- Shows the angle of a rotating table against the degree scale on its rim.
- The table is 320 mm across. Its scale lines start at the rim's lower edge and run 4 to 8 mm upwards.
- The part stands on a flat, fixed ledge that lies 7 mm below that lower edge.
- Two M4 holes, 10 mm deep, are tapped in the ledge, 9.5 mm outside the rim and 6 mm to either side of the reading line. Cap screws M4 × 16 are to be used.
- It must never touch the table, and must be readable from above.
- No load beyond a knock from a hand or a chip brush; coolant is present.
- Quantity: 300 a year.

Reading without parallax needs the index line close to the scale and at its level. The block is 9 mm high, so its top lies 2 mm above the table's lower edge, beside the scale lines. Its front face stands 0.5 mm from the rim.

It is milled from C45, 15 × 24 mm in plan. The width leaves metal beside the two 4.5 mm holes, which sit 12 mm apart. The clearance round the M4 screws lets the line be nudged to zero before they are tightened, and the screws have 7 mm of thread in the ledge.

The line is a 90° vee, 0.2 mm deep, cut from the front edge 5 mm back. Outer corners have a 3 mm radius where hands pass, and front corners 1 mm. The part is tumbled and blackened.

The part in build123d (millimetres):

```python
"""Pointer."""

from typing import NamedTuple
from build123d import *

PITCH = {3: 0.5, 4: 0.7, 5: 0.8, 6: 1, 8: 1.25, 10: 1.5, 12: 1.75, 20: 1, 38: 1.5}


def on(place, points):
    return [place * Pos(*point) for point in points]


def level(z, down=False):
    """The plane at height z, looking up or down."""
    return Pos(0, 0, z) * Rot(180 * down, 0, 0)


POINTER_SCREWS = [(9, -6), (9, 6)]


class Holes(NamedTuple):
    """Like holes. The z of each place points out of the metal."""
    places: list
    d: float
    depth: float
    kind: str = "drill"  # or tap, ream, bore
    counterbore: tuple = None
    countersink: float = None

    @property
    def core(self):
        """Diameter and depth of the hole under a thread."""
        return round(self.d - PITCH[self.d], 1), self.depth + 3 * PITCH[self.d]

    @property
    def seats(self):
        """Where the screws' heads bear."""
        return [place * Pos(0, 0, -self.counterbore[1] if self.counterbore else 0) for place in self.places]


POINTER_SIZE = (15, 24, 9)
POINTER_HOLES = {"screws": Holes(on(level(POINTER_SIZE[2]), POINTER_SCREWS), 4.5, POINTER_SIZE[2] + 1)}


def outline(points, plane=Plane.XY):
    """A face through (u, v) or (u, v, corner radius)."""
    with BuildSketch(plane) as sketch:
        with BuildLine():
            Polyline([p[:2] for p in points], close=True)
        make_face()
        for u, v, *radius in points:
            if radius and radius[0]:
                fillet(sketch.vertices().sort_by_distance((u, v))[0], radius[0])
    return sketch.sketch


def drill(table):
    for holes in table.values():
        steps = [(holes.d, holes.depth), holes.counterbore, holes.core if holes.kind == "tap" else None]
        with Locations(*[place * Pos(0, 0, 1) for place in holes.places]):
            for d, depth in filter(None, steps):
                Cylinder(d / 2, depth + 1, align=(Align.CENTER, Align.CENTER, Align.MAX), mode=Mode.SUBTRACT)
        if holes.countersink:
            with Locations(*holes.places):
                CounterSinkHole(holes.d / 2, holes.countersink / 2, holes.depth, 90)


def face_ticks(z, ticks, depth=0.2):
    vee = outline([(0, z - depth), (-1, z + 1 - depth), (1, z + 1 - depth)], Plane.YZ).face()
    add([Rot(0, 0, angle) * Solid.extrude(Pos(near, 0) * vee, (far - near, 0, 0)) for angle, near, far in ticks], mode=Mode.SUBTRACT)


length, width, height = POINTER_SIZE
with BuildPart() as pointer:
    extrude(outline([(0, -width / 2, 1), (length, -width / 2, 3), (length, width / 2, 3), (0, width / 2, 1)]), height)
    drill(POINTER_HOLES)
    face_ticks(height, [(0, -1, 5)])

result = pointer.part
```
